On the right of a drone's camera ball a carrier hangs on soft dampers, and this guard, fixed under the rail above it, must keep knocks off it without touching it. Measured outward from the aircraft's middle plane, lengthwise from the tilt axis and down from the rail's underside, the carrier fills 80 to 98 mm out, 44.5 mm to front and rear, and 13 to 35 mm down, with a round boss that reaches 36.5 mm down but ends 82.5 mm out, and it sways a little. The dampers between it and the rail are balls 16 mm across, 89.5 mm out, 38 mm ahead and 38 mm behind. The rail is 81 to 99 mm out, with 2.4 mm holes at 84 and 96 mm out, 47 mm ahead; at 90 mm out, 50.5 mm behind; and, where it bends inward, at 62 mm out, 93 mm behind. Its outer edge turns at 99 mm out, 67 mm behind, and again at 40 mm out, 119 mm behind, both corners rounded to 55 mm. No load in flight; rain and rough handling; 120 a year.

A closed cover would be heavy and catch the wind, so the guard is an open frame round the carrier.

Two posts come down from the rail, one ahead of the carrier and one behind it, 2 to 2.5 mm clear of its ends. A lower rail, 11 x 7 mm, joins them 3 mm below the carrier. That leaves room for it to sway. The posts narrow towards the bottom and are pierced to save weight.

From the rear post a flat bow, 10 mm wide and 4 mm thick, follows the rail's bend inward. A 6 mm pillar ties it up to the rail, so it can't flap.

Four tapping screws come down through the rail into 1.7 mm pilot holes, which need no inserts. A full round boss at the front inner hole would cut 0.15 mm into the front damper. So the front bosses are cut back by a round relief, 17 mm across, about that damper's axis: it leaves 0.5 mm of air, as much as the front post has, and 1.2 mm of wall beside the inner pilot hole. The frame has undercuts from every side; sintered PA12 makes it in one piece, and it gives under a knock. The lower rail and bow also have a few plain holes.

The model, in build123d:

```python
"""Right guard.

x = 0 is the aircraft's middle plane, with the right side at -x; forward is -y, and z points up.
The tilt axis lies at y = -339, and the rail's underside at z = 133. The yoke is the bent plate of which the rail is a part.
"""

from functools import cache
from build123d import *

BALL_AT = (0, -339, 114)
YOKE_X, YOKE_FRONT, YOKE_POST, YOKE_Z, YOKE_RAIL = (81, 99), -389, -289, (88, 138), 5
YOKE_LOWER_X, YOKE_BACK, YOKE_BOW, YOKE_BEAM = (86, 97), (-238, -220), (100, 104), 7
GUARD_END, GUARD_W, GUARD_POST = 48, 10, (62, -246)  # how far out the lower bow ends, its width, and its pillar's place
GUARD_SCREWS = [(84, YOKE_FRONT + 3), (96, YOKE_FRONT + 3), (90, YOKE_POST + 0.5), GUARD_POST]
BOW_DISH, BOW_HOLE = (89.5, -276), (80.5, -262.5)
DAMPER_X, DAMPER_Y = 89.5, 38
DAMPER_RELIEF = 17  # diameter of the room that the front bosses leave round the damper, a ball 16 across
PILOT = {2.2: 1.7, 2.9: 2.3}  # for tapping screws in nylon
UNDER = (Align.CENTER, Align.CENTER, Align.MAX)
UP = (0, 0, 1)
DOWN = (0, 0, -1)


def facing(point, way):
    """A place whose z axis points this way."""
    return Plane(point, z_dir=way).location


def level(points, z, way=UP):
    return [facing((x, y, z), way) for x, y in points]


def outline(corners):
    """A polygon of corners (x, y, radius)."""
    area = sum(a[0] * b[1] - a[1] * b[0] for a, b in zip(corners, corners[1:] + corners[:1]))
    with BuildSketch() as sketch:
        Polygon(*[corner[:2] for corner in (corners if area > 0 else corners[::-1])], align=None)
        for x, y, radius in corners:
            if radius:
                fillet(sketch.vertices().sort_by_distance((x, y, 0))[0], radius)
    return sketch.sketch


def about_y(half):
    return half + [(-x, y, r) for x, y, r in half[::-1]]


def block(xs, ys, zs, mode=Mode.ADD):
    """A box between limits, in the part being built."""
    with Locations((sum(xs) / 2, sum(ys) / 2, sum(zs) / 2)):
        Box(*[abs(b - a) for a, b in (xs, ys, zs)], mode=mode)


def holes(places, diameter, depth):
    """Holes into the part being built, from places that face out of it."""
    with Locations(*places):
        Cylinder(diameter / 2, depth, align=UNDER, mode=Mode.SUBTRACT)


def bosses(places, diameter, depth):
    with Locations(*places):
        Cylinder(diameter / 2, depth, align=UNDER)


def yoke_plan(half, back, knee, shoulder, radius):
    """What a bow encloses: straight along the nose, then at a slant to the side frames."""
    return outline(about_y([(shoulder, back, radius), (half, knee, radius), (half, YOKE_FRONT, 1)]))


def yoke_rim():
    return yoke_plan(YOKE_X[1], YOKE_BACK[1], -272, 40, 55)


@cache
def make_left_guard():
    """The open frame under the yoke that keeps knocks off a carrier: two posts, the lower rail, and the lower bow."""
    (inner, outer), low, top = YOKE_X, YOKE_Z[0], YOKE_Z[1] - YOKE_RAIL
    post = [(inner, top, 0), (outer, top, 0), (YOKE_LOWER_X[1], low + 2, 0), (YOKE_LOWER_X[0], low + 2, 0)]
    window = [(inner + 2.5, top - 6.5, 1.5), (outer - 2.5, top - 6.5, 1.5), (YOKE_LOWER_X[1] - 3, low + 9, 1.5), (YOKE_LOWER_X[0] + 3, low + 9, 1.5)]
    with BuildPart() as guard:
        with BuildSketch(Plane.XY.offset(YOKE_BOW[0])):
            add(yoke_rim())
            add(offset(yoke_rim(), -GUARD_W, mode=Mode.PRIVATE), mode=Mode.SUBTRACT)
            add(outline([(GUARD_END, YOKE_BACK[1], 0), (outer, YOKE_BACK[1], 0), (outer, YOKE_POST - 2, 0), (GUARD_END, YOKE_POST - 2, 0)]), mode=Mode.INTERSECT)
        extrude(amount=YOKE_BOW[1] - YOKE_BOW[0])
        block(YOKE_LOWER_X, (YOKE_FRONT, YOKE_POST + 1), (low, low + YOKE_BEAM))
        bosses(level(GUARD_SCREWS[:3], top), 5.4, 6.5)
        holes(level([(DAMPER_X, BALL_AT[1] - DAMPER_Y)], top), DAMPER_RELIEF, 6.5)  # before the posts are added: it would just touch the front one
        for y, thickness in ((YOKE_FRONT + 0.5, 3), (YOKE_POST - 3, 7)):
            with BuildSketch(Plane.XZ.offset(-y)):
                add(outline(post))
                add(outline(window), mode=Mode.SUBTRACT)
            extrude(amount=-thickness)
        bosses(level([GUARD_POST], top), 6, top - YOKE_BOW[0] - 1)
        holes(level(GUARD_SCREWS, top), PILOT[2.2], 5.5)
        dishes = level([(sum(YOKE_LOWER_X) / 2, BALL_AT[1] + k * DAMPER_Y) for k in (-1, 0, 1)], low, DOWN)
        holes(dishes, 8.5, 2)
        holes(dishes, 5, YOKE_BEAM)
        holes(level([BOW_DISH], YOKE_BOW[0], DOWN), 7, 1.5)
        holes(level([BOW_DISH, BOW_HOLE], YOKE_BOW[0], DOWN), 2.5, YOKE_BOW[1] - YOKE_BOW[0])
    return guard.part


@cache
def make_right_guard():
    with BuildPart() as guard:
        add(mirror(make_left_guard(), Plane.YZ, mode=Mode.PRIVATE))
    return guard.part


result = make_right_guard()
```
